Twelve small hinges carry the control surfaces of each drone, which makes 7,200 of this part a year. It is the half that sits in the moving surface; the other half sits in the fixed panel.

Datum: hinge axis, at the middle of the hinge's width. The mating half has a Ø2.4 pin that reaches 2.5 mm to this part's side of the middle. Its own knuckle fills the other side up to 0.1 mm from the middle.

The part is glued into foam that is 11 mm thick at the axis of the thinnest hinge, and thins by about 1.5 mm in every 10 mm behind it. In the ailerons the axis lies above the foam's middle: at the outermost hinge, 12 mm behind the axis, the foam reaches only 3.4 mm above the axis's level. It must not pull out if the glue lets go of the foam's surface. The surface swings up to 28° each way. Air loads give about 5 N on one hinge at worst. It works dry, outdoors, from −10 to 50 °C.

At 7,200 a year this is a plain injection moulding. Nylon runs on a nylon pin without oil and is tough in thin sections.

The knuckle is Ø7 and 2.4 mm wide, all on its own side of the middle, so the two halves lie side by side with 0.2 mm between them. Its Ø2.6 eye leaves 0.2 mm on the pin, and the surface swings freely.

A neck 1.1 mm thick and 5 high joins the knuckle to the leaf. A pull of 5 N acts at the knuckle's middle, 0.65 mm to the side of the neck's, so the neck sees 5 / 5.5 + 5 × 0.65 / 1.0 = 4 MPa.

The leaf is 2.4 mm thick and 6 high, and it ends 12 mm from the axis, where the thinnest foam is still about 9 mm thick. There a cross bar 7 mm wide forms a T. When the hinge is pulled, the bar bears on the foam between it and the surface's nose, so the hinge doesn't rely on the bond alone.

The outermost hinge of each aileron sets the height of leaf and bar. They reach 3 mm above the axis's level, where the foam at the bar's end reaches 3.4 mm, and stay under the skin. At 8 mm high they would reach 4 mm, and the bar's rounded edge would stand about 0.5 mm out of the upper skin.

The part in OpenSCAD (millimetres):

```openscad
// Hinge eye leaf.

$fn = 96;

leaf = [12, 6, 2.4];  // length, height, thickness
knuckle = [7, 2.4];  // diameter, width
hinge_pin = 2.4;
knuckle_gap = 0.2;
anchor = [7, 2.4];  // cross bar at the leaf's end
corner = 0.6;
eps = 0.01;

// Extrudes a profile in y and z from x towards +x.
module side(x, amount) {
    translate([x, 0, 0])
        rotate([90, 0, 90])
            linear_extrude(amount)
                children();
}

module oblong(x0, x1, y0, y1, radius = 0) {
    offset(r = radius)
        offset(delta = -radius)
            translate([x0, y0])
                square([x1 - x0, y1 - y0]);
}

// Half a hinge about its pin, the leaf pointing forward, the knuckle on one side of the middle.
module hinge_leaf() {
    length = leaf[0];
    high = leaf[1];
    thick = leaf[2];
    d = knuckle[0];
    wide = knuckle[1];

    side(-thick / 2, thick)
        oblong(d / 2 + 0.3, length, -high / 2, high / 2, corner);
    side(knuckle_gap / 2, (thick - knuckle_gap) / 2)
        translate([0, -2.5])
            square([d / 2 + 1, 5]);
    side(knuckle_gap / 2, wide)
        circle(d = d);
    side(-anchor[0] / 2, anchor[0])
        oblong(length - anchor[1], length, -high / 2, high / 2, corner);
}

difference() {
    rotate([180, 0, 0])
        hinge_leaf();
    side(-eps, knuckle[1] + 1)
        circle(hinge_pin / 2 + 0.1);
}
```
